The upright measuring bore of an air flow meter needs a closure that a user can remove with a screwdriver for cleaning, and that keeps a loose 5.5 mm ball out of the outlet while air still flows. Down from the top face of the acrylic block there is a 12 mm recess to 2.5 mm, a 10.5 mm counterbore to 4.5, an M10 x 1.5 thread to 11.75 and an 8.5 mm chamber to 14; a 2 mm outlet hole leaves the chamber's side, centred 12 mm down, and the ball's top must be free to rise to 18.4 mm below the face. An O-ring of 8 x 1.5 mm seals it against 8 bar, about 69 N, in air with traces of oil; 10,000 a year.

Acrylic, turned from rod, expands with the block and is no harder than the thread it runs in. A brass plug would expand only about a quarter as much.

The 11.8 mm head is 2.5 mm high and sits flush in its recess. Below it, an 8.1 mm neck leaves 1.2 mm to the counterbore, so the 1.5 mm cord is squeezed by 20%. The neck is also just under the thread's root diameter, so one groove serves as gland and thread relief.

The thread ends 10 mm down with a 0.6 mm lead. From there a 4 mm pin reaches to 13.5 mm. It meets the ball just below the outlet hole, whose lower edge is 13 mm down, and leaves 2.25 mm all round for the air. A slot 1.6 mm wide and 1.2 mm deep, milled across the head, takes the screwdriver.

CAD program (FreeCAD, mm):

```python
"""Top plug."""

import FreeCAD as App
import Part
from FreeCAD import Vector

CHAMFER = 0.3
GLAND_DEPTH = 2
PLUG_D = 10
PLUG_LENGTH = 10
HEAD_D = 11.8
HEAD_H = 2.5
PLUG_NECK_D = 8.1
PLUG_LEAD = 0.6
STOP_D, STOP_REACH = 4, 13.5  # pin that stops the ball
SLOT_W, SLOT_DEPTH = 1.6, 1.2  # screwdriver slot


def half_section(*outline):
    """Sketch of a turned outline, given as (diameter, z) corners."""
    points = [Vector(d / 2, 0, z) for d, z in outline]
    return Part.Face(Part.makePolygon(points + points[:1]))


neck_end = -HEAD_H - GLAND_DEPTH
plug = half_section(
    (0, 0),
    (HEAD_D - 2 * CHAMFER, 0),
    (HEAD_D, -CHAMFER),
    (HEAD_D, -HEAD_H),
    (PLUG_NECK_D, -HEAD_H),
    (PLUG_NECK_D, neck_end),
    (PLUG_D, neck_end),
    (PLUG_D, PLUG_LEAD - PLUG_LENGTH),
    (PLUG_D - 2 * PLUG_LEAD, -PLUG_LENGTH),
    (STOP_D, -PLUG_LENGTH),
    (STOP_D, -STOP_REACH),
    (0, -STOP_REACH),
).revolve(Vector(0, 0, 0), Vector(0, 0, 1), 360)

slot = Part.makeBox(
    2 * HEAD_D, SLOT_W, SLOT_DEPTH, Vector(-HEAD_D, -SLOT_W / 2, -SLOT_DEPTH)
)

result = plug.cut(slot)
Part.show(result)
```
